Two rods guide the tool carriage of a hedge-trimming drone, which makes 40 a year. The carriage runs on recirculating-ball blocks for 8 mm shafts. Measured from the bottom of the front socket, the rod is held from 0 to 18 mm, from 379 to 399 mm, and from 459 mm to the bottom of the rear socket at 470 mm, always in 8.1 mm bores. M3 screws press on it from the side at 7 and 389 mm, both from the same side. Each rod carries about 10 N and 2.3 N m from the carriage and its overhanging boom, and must not creep under 120 N along its axis. Chips and damp are about.

Balls running directly on the rod would dent soft steel or aluminium, so this is hardened and ground 8 mm shafting, bought to h6 and cut to 470 mm. The surface is blackened and kept lightly oiled against damp; blackening alone hardly slows rust.

The free span is 361 mm. With the load in the middle the rod sags 10 N x 361³ / (48 x 210,000 x 201) = 0.23 mm, and bending stays below 70 MPa, so the solid 8 mm section is enough.

Where the screws press, two flats 5 mm long and 0.4 mm deep are ground on one side. On the hard round surface a screw could slip; on a flat it stops the rod from turning, and the flat's ends limit creep. The flats lie inside the sockets, away from the balls' track. Chamfers of 0.5 mm at both ends lead the rod into bores and ball blocks.

The part in FreeCAD (millimetres):

```python
"""Guide rod."""

import FreeCAD as App
import Part
from FreeCAD import Vector

LEAD_IN = 0.5
ROD_D = 8
ROD_L = 470
ROD_FRONT = -375
ROD_FLAT, TRIANGLE_SET_X = (5, 0.4), 2  # length and depth of the seats of the rod screws
TRIANGLE_X = -370
CRADLE_FRONT = (4, 24)


def block(x, y, z):
    return Part.makeBox(x[1] - x[0], y[1] - y[0], z[1] - z[0], Vector(x[0], y[0], z[0]))


ROD_FLATS_Z = [TRIANGLE_X + TRIANGLE_SET_X - ROD_FRONT, sum(CRADLE_FRONT) / 2 - ROD_FRONT]

length, depth = ROD_FLAT
rod = Part.makeCylinder(ROD_D / 2, ROD_L)
rod = rod.makeChamfer(LEAD_IN, [e for e in rod.Edges if isinstance(e.Curve, Part.Circle)])
for z in ROD_FLATS_Z:
    rod = rod.cut(block((-ROD_D, ROD_D), (ROD_D / 2 - depth, ROD_D), (z - length / 2, z + length / 2)))

result = rod
Part.show(result)
```
